We need the band that ties a worn third arm to the chest. Datum: the arm's root, x to the wearer's left, y to her back, z up.

Round her torso, the band's outer face runs from x = -241 to 57, with the back at y = 228. The front lies at y = 24 as far as x = -110, then slopes back at 12°. Girth is 880 mm, adjustable by 35 mm each way.

The arm's pivot crosses the front at (-10, 45, 0), square to that slope. A 36 mm collar passes through the band there, with a stop peg 4.5 mm wide on a 19.5 mm radius. The peg spans ±22° about her left, round ends included, and swings ±10°. A stiff plate, about 120 × 70 mm, sits behind and takes the pivot's load.

The closure is two patches, 70 × 36 × 1 mm, at the back around x = -98, z = -33. A shoulder elastic pulls up with 6 to 18 N. White, indoors, ten a year.

The band has to follow one torso closely and hold its shape round the pivot, yet bend when she puts it on. I laminate cloth tape to 1.5 mm, cut it flat and curve it round a torso form. Ten a year, each to measure, rule out a die.

It is about 51 to 70 mm high. The ends lap by 80 mm at the back, which takes the 70 mm patches. A gap of 2 mm is left between them, the thickness of the two patches together. Shifted by 35 mm, half their length still grips.

The collar gets a 38 mm hole. The peg's slot is 6.5 mm wide and leaves about 0.7 mm beyond the peg at the end of its swing, so the peg stops on the stiff plate and never tears the cloth. Only 3 to 5 mm of band is left above the hole, which is acceptable because the plate behind carries the load.

CAD program (FreeCAD, mm):

```python
"""Chest band."""

import math
import FreeCAD as App
import Part
from FreeCAD import Vector

ROOT_RANGE = (-10, 10)
WEBBING = 1.5
RUBBER = 1
CLOSURE = 1
OVER = 300  # a cut that goes through everything
RIGHT_SIDE, LEFT_SIDE, BREASTBONE = -241, 57, -110
BACK, CHEST_TURN, BAND_RADII = 228, 12, (62, 62, 100, 48, 68)
BAND_ENDS = (-58, -138)
BAND_OUTLINE = [(-250, -94), (-210, -81), (-140, -72), (-102, -60), (-40, -40), (66, -50), (66, 6), (20, 24), (-12, 24), (-21, 19), (-57, 6), (-103, -7), (-126, -8), (-188, -16), (-250, -27)]
CLOTH_CLEAR = 2  # degrees by which the band's slot outruns the plate's
ROOT_STANDOFF = 45
PEG_WIDE = 4.5
PEG_RADIUS = 19.5
PEG_HALF_ANGLE = 15
PEG_PLAY = 0.5
ROOT_LAND_D = 36
PLATE_AT = App.Placement(Vector(0, 0, 0), App.Rotation(Vector(0, 0, 1), CHEST_TURN)) * App.Placement(Vector(0, ROOT_STANDOFF + RUBBER, 0), App.Rotation(Vector(1, 0, 0), 90))  # on the band's outer face, z outward


def chest_y(x):
    """The band's outer face where it lies on the root plate."""
    return PLATE_AT.Base.y + (x - PLATE_AT.Base.x) * math.tan(math.radians(CHEST_TURN))


FRONT = chest_y(BREASTBONE)
INNER_BACK = BACK - WEBBING - 2 * CLOSURE
BAND_PATH = [(BAND_ENDS[0], INNER_BACK), (RIGHT_SIDE, INNER_BACK), (RIGHT_SIDE, FRONT), (BREASTBONE, FRONT), (LEFT_SIDE, chest_y(LEFT_SIDE)), (LEFT_SIDE, BACK), (BAND_ENDS[1], BACK)]


def rounded(points, radii):
    """The edges of an open polyline with an arc at each inner corner."""
    edges = []
    start = points[0]
    for before, corner, after, radius in zip(points, points[1:], points[2:], radii):
        u = (before - corner).normalize()
        v = (after - corner).normalize()
        half = u.getAngle(v) / 2
        reach = radius / math.tan(half)
        middle = corner + (u + v).normalize() * (radius / math.sin(half) - radius)
        edges.append(Part.LineSegment(start, corner + u * reach).toShape())
        edges.append(Part.Arc(corner + u * reach, middle, corner + v * reach).toShape())
        start = corner + v * reach
    edges.append(Part.LineSegment(start, points[-1]).toShape())
    return edges


def ribbon(path, radii, thickness):
    """The edge view of a curved band: its rounded path, and its thickness to the left of it."""
    points = [Vector(x, y, 0) for x, y in path]
    lefts = [Vector(0, 0, 1).cross(b - a).normalize() for a, b in zip(points, points[1:])]
    pairs = list(zip([lefts[0], *lefts], [*lefts, lefts[-1]]))
    beside = [p + (a + b) * (thickness / (1 + a.dot(b))) for p, (a, b) in zip(points, pairs)]
    beside_radii = [r - thickness * math.copysign(1, a.cross(b).z) for r, (a, b) in zip(radii, pairs[1:])]
    edges = rounded(points, radii)
    edges.append(Part.LineSegment(points[-1], beside[-1]).toShape())
    edges += rounded(beside[::-1], beside_radii[::-1])
    edges.append(Part.LineSegment(beside[0], points[0]).toShape())
    return Part.Face(Part.Wire(edges))


def polar(radius, angle):
    """The point at a radius and an angle in degrees."""
    return Vector(radius * math.cos(math.radians(angle)), radius * math.sin(math.radians(angle)), 0)


def peg_arc(play=0, swing=(0, 0)):
    """The root's curved stop peg; with play and a swing, the slot in which it runs."""
    half = PEG_HALF_ANGLE - math.degrees(play / PEG_RADIUS)
    start, end = swing[0] - half, swing[1] + half
    middle = (start + end) / 2
    side = PEG_WIDE / 2 + play
    inner, outer = PEG_RADIUS - side, PEG_RADIUS + side
    arcs = [
        Part.Arc(polar(outer, start), polar(outer, middle), polar(outer, end)),
        Part.Arc(polar(outer, end), polar(PEG_RADIUS, end) + polar(side, end + 90), polar(inner, end)),
        Part.Arc(polar(inner, end), polar(inner, middle), polar(inner, start)),
        Part.Arc(polar(inner, start), polar(PEG_RADIUS, start) + polar(side, start - 90), polar(outer, start)),
    ]
    return Part.Face(Part.Wire([arc.toShape() for arc in arcs]))


band = ribbon(BAND_PATH, BAND_RADII, WEBBING)
band.translate(Vector(0, 0, -OVER))
band = band.extrude(Vector(0, 0, 2 * OVER))

outline = [Vector(x, 0, z) for x, z in BAND_OUTLINE]
outline = Part.Face(Part.makePolygon(outline + outline[:1]))
band = band.common(outline.extrude(Vector(0, OVER, 0)))

land = Part.makeCylinder(ROOT_LAND_D / 2 + 2 * PEG_PLAY, 4 * WEBBING, Vector(0, 0, -2 * WEBBING))
slot = peg_arc(2 * PEG_PLAY, (ROOT_RANGE[0] - CLOTH_CLEAR, ROOT_RANGE[1] + CLOTH_CLEAR))
slot.translate(Vector(0, 0, -2 * WEBBING))
slot = slot.extrude(Vector(0, 0, 4 * WEBBING))
for opening in (land, slot):
    band = band.cut(opening.transformed(PLATE_AT.toMatrix()))

result = band
Part.show(result)
```
